At a robot's elbow, ten screw heads lie in a round recess in the arm's outer face. A cap must hide them and keep cartons and cables from catching.

Requirements, measured outward from the face of a boss in the recess's middle:

- The boss is 38 mm across and has one M6 thread.
- The screw heads reach to 2 mm below the boss's face, out to a radius of 97 mm.
- The recess's wall has a radius of 141 mm. Its mouth is slanted: 20 mm above the boss's face on the low side and 60 mm on the other.
- The cap must stay inside the mouth and come off with one tool.
- It carries no load beyond a knock by hand.
- 1,000 a year, painted, indoors.

With a single screw in the middle, the cap has to be stiff enough not to flutter at its rim. A flat disc of thin sheet isn't, but a dished one is. So the floor lies flat on the boss, turns up through a 60 mm radius and rises 16 mm to the rim.

The rim has a radius of 139 mm, which leaves 2 to 3 mm to the recess's wall. Its top stays about 3 mm below the mouth's low side. The flat floor passes 2 mm over the screw heads, and the curve only moves away from them.

The shape is round and shallow, so it is spun from 1.5 mm half-hard aluminium, 1050-H14, over a simple former. At 1,000 a year, press tools would cost more than they save. The only hole is 6.6 mm, for the M6 screw.

The model, in CadQuery:

```python
"""Elbow cap."""

import math
import cadquery as cq

CAP_SHEET, CAP_DISH = 1.5, ((0, 0), (104, 0, 60), (139, 16))

_, (knee, _, bend), (rim, high) = CAP_DISH
slope = math.atan2(high, rim - knee)
bend_start = knee - bend * math.tan(slope / 2)


def bend_end(radius):
    """The point (r, z) where a bend of this radius runs into the sloping rim."""
    return bend_start + radius * math.sin(slope), bend - radius * math.cos(slope)


cap = (
    cq.Workplane("XZ")
    .moveTo(3.3, 0)
    .lineTo(bend_start, 0)
    .tangentArcPoint(bend_end(bend), relative=False)
    .lineTo(rim, high)
    .lineTo(rim - CAP_SHEET * math.sin(slope), high + CAP_SHEET * math.cos(slope))
    .lineTo(*bend_end(bend - CAP_SHEET))
    .tangentArcPoint((bend_start, CAP_SHEET), relative=False)
    .lineTo(3.3, CAP_SHEET)
    .close()
    .revolve(360, (0, 0, 0), (0, 1, 0))
)

result = cap
```
